The foot of a 1.65 kg walking robot also holds the servo that tilts it sideways. One design must fit both feet; 1,000 are needed a year.

Datum: on the floor under the servo's axis; x outward, y forward, z up. Millimetres.

- Servo: axis along y at z 14.5; case x -10 to 30, z 4.5 to 24.5, faces at y ±20.25. Pilot holes for 2 mm screws: (x 20, z 7.5) and (27, 14.5) in the front face; (12.7, 7.2) and (27.3, 7.2) in the rear. M2 threads, under the horns: (7.3, 7.2) in front and (-7.3, 7.2) in the rear. A 13 boss surrounds the axis in front.
- The ankle fork comes down over the servo and turns about its axis, with its arms from y ±25.9 outward and their lower ends within 10.5 of the axis. Between arms and case turn the servo's horns, 20 across, from y ±22.75 outward; their screws' tips reach in to ±22.4.
- The other foot is a mirror image about x -31.5 and must not touch.
- The robot may stand on one foot, with its weight up to 50 fore or aft of the axis.
- The servo goes in from above.

Sole and servo mount can be one sheet: 1.5 mm 5052-H32, laser-cut and bent. Two tabs are cut from the middle of the sole and folded up against the servo's faces, with 0.15 mm of play each. The case hangs between them, 4.5 mm above the floor.

The sole is 123 mm long, so it reaches 61.5 mm each way and covers the 50 asked. Outward it goes to 49 mm, past the servo's tail. Inward it stops at 27.5, which leaves 8 mm between the feet.

With the whole 16 N at the toe's edge, a tab carries 16 × 40 = 640 N·mm. That is about 35 MPa at its bend, 48.5 mm wide, and 52 MPa across its lower screw holes, where 33 mm is left. The strip inward of the bay is narrow, so a rim up to 13 mm high stiffens it.

The ankle fork clears the sole by 2.5 mm, and the tips of the horns' screws clear the tabs by 0.5 mm. Each tab is notched for the boss and has the holes of both servo faces. Those over the M2 threads stay empty, as a pan head there would meet the horn. Toe and heel are alike, so turning the foot round makes the other one.

CAD program (build123d, mm):

```python
"""Foot. Toe and heel alike, so that it serves either leg. Two tabs lanced from the sole hold the servo."""

from build123d import *

SHEET = 1.5
BEND_R = SHEET  # every bend has an inside radius of one thickness
BEND = BEND_R + SHEET  # from a square bend's outer face to where its flats begin
PILOT_CLEAR = 2.2
FIT_PLAY = 0.15  # on each side between a bracket and the case or horns that it straddles: what one bend may be off
SERVO_H = 40.5
FACE = SERVO_H / 2
PATTERN, RING, CORNER = 20, 7, 7.3  # pilot holes lie round a point 20 outward of the axis; the lists below count x inward and y up from the axis, and the output face is the front, the idler face the rear
RING_HOLES = [(-PATTERN, RING), (-PATTERN, -RING), (-PATTERN - RING, 0)]  # output face
CORNER_HOLES = [(-PATTERN + a * CORNER, b * CORNER) for b in (1, -1) for a in (1, -1)]  # idler face
NOSE_HOLES = [(CORNER, CORNER), (CORNER, -CORNER)]  # idler face, M2
BOSS_HOLES = [(-CORNER, CORNER), (-CORNER, -CORNER)]  # output face, M2
CRADLE_HALF = FACE + FIT_PLAY + SHEET
BOSS_ROOM = 7.5
ANKLE_Z = 14.5
SOLE_L, SOLE_IN, SOLE_OUT, SOLE_CLIP = 123, 24.5, 49, (16, 24)
RIM_L, RIM_END, RIM_TOP, RIM_FLAT = 96, 6.5, 13, 24
TAB_X, TAB_TOP, TAB_KNEE, TAB_SLOPE = (-13.5, 35), ANKLE_Z + 2.7, 7, 4.5
BAY_X, BAY_HALF = (-17, 39), 24
TOE_Y, TOE_INNER, TOE_OUTER = (38, 55), (-12, 2), (14, 25, 33)


def outline(*corners):
    """A closed figure through corners (x, y), or (x, y, radius) where one is rounded."""
    area = sum(p[0] * q[1] - q[0] * p[1] for p, q in zip(corners, corners[1:] + corners[:1]))
    with BuildSketch(mode=Mode.PRIVATE) as figure:
        Polygon(*[c[:2] for c in corners[::1 if area > 0 else -1]], align=None)
        for c in corners:
            if len(c) == 3:
                fillet(figure.vertices().sort_by_distance((*c[:2], 0))[0], c[2])
    return figure.sketch


def bent(*line, sheet=SHEET):
    """The section of a bent sheet: one face follows the line, and the metal lies to its left."""
    points = [Vector(p) for p in line]
    ways = [(b - a).normalized() for a, b in zip(points, points[1:])]
    near, far = [], []
    for p, a, b in zip(points, ways[:1] + ways, ways + ways[-1:]):
        q = p + Vector(-a.Y - b.Y, a.X + b.X) * (sheet / (1 + a.dot(b)))
        radii = [(), ()] if a is b else [(2 * sheet,), (sheet,)][::1 if a.cross(b).Z > 0 else -1]
        near.append((p.X, p.Y, *radii[0]))
        far.append((q.X, q.Y, *radii[1]))
    return outline(*near, *far[::-1])


(tab_in, tab_out), (near, far) = TAB_X, TOE_Y
sole = outline(*[(x, s * y, r) for s in (1, -1) for x, y, r in [(SOLE_OUT, SOLE_L / 2 - SOLE_CLIP[1], 5), (SOLE_OUT - SOLE_CLIP[0], SOLE_L / 2, 5), (-SOLE_IN, SOLE_L / 2, 4)][::s]])
tab = bent((FACE + FIT_PLAY, TAB_TOP), (FACE + FIT_PLAY, 0), (BAY_HALF + 1, 0))
tab_face = outline((tab_in, 0), (tab_out, 0), (tab_out, TAB_KNEE, 2), (tab_out - TAB_SLOPE, TAB_TOP, 1.5), (BOSS_ROOM, TAB_TOP, 1), (BOSS_ROOM, ANKLE_Z - BOSS_ROOM, BOSS_ROOM - 0.5),
                   (-BOSS_ROOM, ANKLE_Z - BOSS_ROOM, BOSS_ROOM - 0.5), (-BOSS_ROOM, TAB_TOP, 0.8), (tab_in + TAB_SLOPE - 1, TAB_TOP, 0.8), (tab_in, TAB_KNEE, 2))
rim = bent((-SOLE_IN - BEND, RIM_TOP), (-SOLE_IN - BEND, 0), (-SOLE_IN + 1, 0))
with BuildPart() as foot:
    extrude(Plane.YZ.offset(tab_in) * tab, amount=tab_out - tab_in)
    extrude(Plane.XZ * tab_face, amount=-SOLE_L, mode=Mode.INTERSECT)
    with BuildSketch(Plane.XZ):
        with Locations(*[(-x, ANKLE_Z + y) for x, y in (*RING_HOLES[1:], *CORNER_HOLES[2:], BOSS_HOLES[1], NOSE_HOLES[1])]):
            Circle(PILOT_CLEAR / 2)
    extrude(amount=-CRADLE_HALF, mode=Mode.SUBTRACT)
    mirror(about=Plane.XZ)
    with BuildSketch():
        add(sole)
        with Locations((sum(BAY_X) / 2, 0)):
            RectangleRounded(BAY_X[1] - BAY_X[0], 2 * BAY_HALF, 1, mode=Mode.SUBTRACT)
        for s in (1, -1):
            add(outline(*[(x, s * y, 1.5) for x, y in ((TOE_INNER[0], near), (TOE_INNER[1], near), (TOE_INNER[1], far), (TOE_INNER[0], far))]), mode=Mode.SUBTRACT)
            add(outline(*[(x, s * y, 1.5) for x, y in ((TOE_OUTER[0], near), (TOE_OUTER[2], near), (TOE_OUTER[2], near + 5), (TOE_OUTER[1], far), (TOE_OUTER[0], far))]), mode=Mode.SUBTRACT)
    extrude(amount=SHEET)
    extrude(Plane.XZ * rim, amount=RIM_L / 2, both=True)
    for s in (1, -1):
        slant = outline((s * RIM_L / 2, RIM_END), (s * RIM_L / 2, RIM_TOP), (s * RIM_FLAT / 2, RIM_TOP))
        extrude(Plane.YZ.offset(-SOLE_IN - BEND) * slant, amount=SHEET, mode=Mode.SUBTRACT)

result = foot.part
```
